Where a model yacht's aerial leaves the hull, a plastic tube of 4 mm outside and 3 inside, 133 mm long, stands in the thin deck 338 mm ahead of the transom and 56 mm to starboard, leaning 3 degrees outboard. Design the piece under the deck that holds and seals this tube and joins it to a 3 mm guide tube of 2 mm bore, which comes up from below on the same axis; a 0.8 mm aerial wire is pushed blind from the guide into the tube and must not catch. Beside it runs a wooden rail 2.5 mm thick, its top level with the deck's edge and its inner side about 60 mm off the centreline. A plywood strut 2 mm thick crosses the hull just ahead, its aft face 3.5 mm ahead of the tube's axis and its top level with the rail's underside. Spray, salt water and knocks on the tube are normal, and 60 boats are built a year.

A leaning stepped bore inside an upright body would need awkward set-ups to drill, so I print it in nylon powder and seal it with epoxy paint.

The wire decides the inside. It leaves the guide's 2 mm bore, passes a 1 mm collar bored 2.4, and enters the tube's 3 mm bore. Each step is wider than the last, so the tip meets no edge. Both tubes butt on the collar, which sets their depth. The guide's seat is 3.3 mm wide and 5 deep, with a chamfered mouth, and the tube's seat is 4.3 mm.

Outside, a 9 mm cylinder rises to the underside of the deck and gives the glue a face round the hole. It stands 1 mm inboard of the tube, which clears the rail by 0.4 mm and leaves this face 1.4 mm wide on the outboard side. At 2 mm inboard the face would be only 0.4 mm wide there: too little to print or to seal reliably. A ledge of 7 x 14 mm and 3 thick reaches about 4 mm under the rail. It lies wholly aft of the tube's axis, clear of the strut, which the 6.4 mm sleeve round the bores passes by 0.3 mm. A knock on the tube therefore goes into the rail as well as into the thin deck.

The part in CadQuery (millimetres):

```python
"""Aerial boss. Seals the tube into the deck, and reaches under the inwale, the wooden rail. The guide enters from below; with both tubes in, the aerial's way up only widens.
x runs forward from the transom, y to port from the centreline, and z up from the top of the rail."""

import cadquery as cq

DECK_T = 0.5
BED = 0.19
CROWN = [(284, 54, -1), (312, 56, 4.5), (342, 65, 8.5), (400, 60, 11), (480, 47, 9.5), (560, 28, 5.5), (600, 17, 2.5), (632, 7, -0.8)]
CROWN_FOOT = -2
DECK_TOP = BED + DECK_T
PLY = 3
INWALE_T = 2.5
PRINT_PLAY = 0.3  # across a printed bore, spigot or fork
GUIDE_D = 3
GUIDE_GRIP = 5
GUIDE_STOP, GUIDE_THROAT, GUIDE_SLEEVE_D = 1, 2.4, 6.4  # the collar in the boss that both tubes butt on
AERIAL, AERIAL_LEAN = (338, -56), 3  # leans outboard; close by the shroud, so that the boom clears it
AERIAL_D = 4
AERIAL_L = 133
AERIAL_FOOT = -7
AERIAL_BOSS_D = 9
AERIAL_BOSS_OFFSET = 1  # inboard of the tube: clears the rail, and leaves a glue face 1.4 wide outboard of the bore
AERIAL_LEDGE = (7, 14)
SOCKET_TOP = 10.5


def crown():
    """The solid under the foredeck's crown."""
    def arch(x, half, height):
        left, right = cq.Vector(x, -half, CROWN_FOOT), cq.Vector(x, half, CROWN_FOOT)
        return cq.Wire.assembleEdges([
            cq.Edge.makeSpline([left, cq.Vector(x, 0, height), right], parameters=[0, 1, 2]),
            cq.Edge.makeLine(right, left),
        ])
    return cq.Solid.makeLoft([arch(*row) for row in CROWN])


AERIAL_AT = cq.Location((*AERIAL, DECK_TOP), (AERIAL_LEAN, 0, 0)) * cq.Location((0, 0, AERIAL_FOOT - 1))

middle = (AERIAL[0], AERIAL[1] + AERIAL_BOSS_OFFSET)
head = (
    cq.Workplane("XY", origin=(*middle, 0))
    .circle(AERIAL_BOSS_D / 2)
    .extrude(SOCKET_TOP)
    .intersect(cq.Workplane(obj=crown()))
)
ledge = (
    cq.Workplane("XY", origin=(AERIAL[0] - AERIAL_LEDGE[0] / 2, AERIAL[1] - 1, -INWALE_T))
    .rect(*AERIAL_LEDGE)
    .extrude(-PLY)
    .edges("|Z")
    .fillet(1)
)
guide_foot = -GUIDE_STOP - GUIDE_GRIP
sleeve = (
    cq.Workplane("XY", origin=(0, 0, guide_foot))
    .circle(GUIDE_SLEEVE_D / 2)
    .extrude(GUIDE_STOP + GUIDE_GRIP - AERIAL_FOOT)
)
seat = (GUIDE_D + PRINT_PLAY) / 2
bore = (AERIAL_D + PRINT_PLAY) / 2
way = (
    cq.Workplane("XZ")
    .polyline([
        (0, guide_foot),
        (seat + 0.5, guide_foot),
        (seat, guide_foot + 0.5),
        (seat, -GUIDE_STOP),
        (GUIDE_THROAT / 2, -GUIDE_STOP),
        (GUIDE_THROAT / 2, 0),
        (bore, 0),
        (bore, AERIAL_L),
        (0, AERIAL_L),
    ])
    .close()
    .revolve(360, (0, 0, 0), (0, 1, 0))
)

result = (
    cq.Workplane("XY", origin=(*middle, 0))
    .circle(AERIAL_BOSS_D / 2)
    .extrude(-INWALE_T)
    .union(head)
    .union(ledge)
    .union(cq.Workplane(obj=sleeve.val().moved(AERIAL_AT)))
    .cut(cq.Workplane(obj=way.val().moved(AERIAL_AT)))
)
```
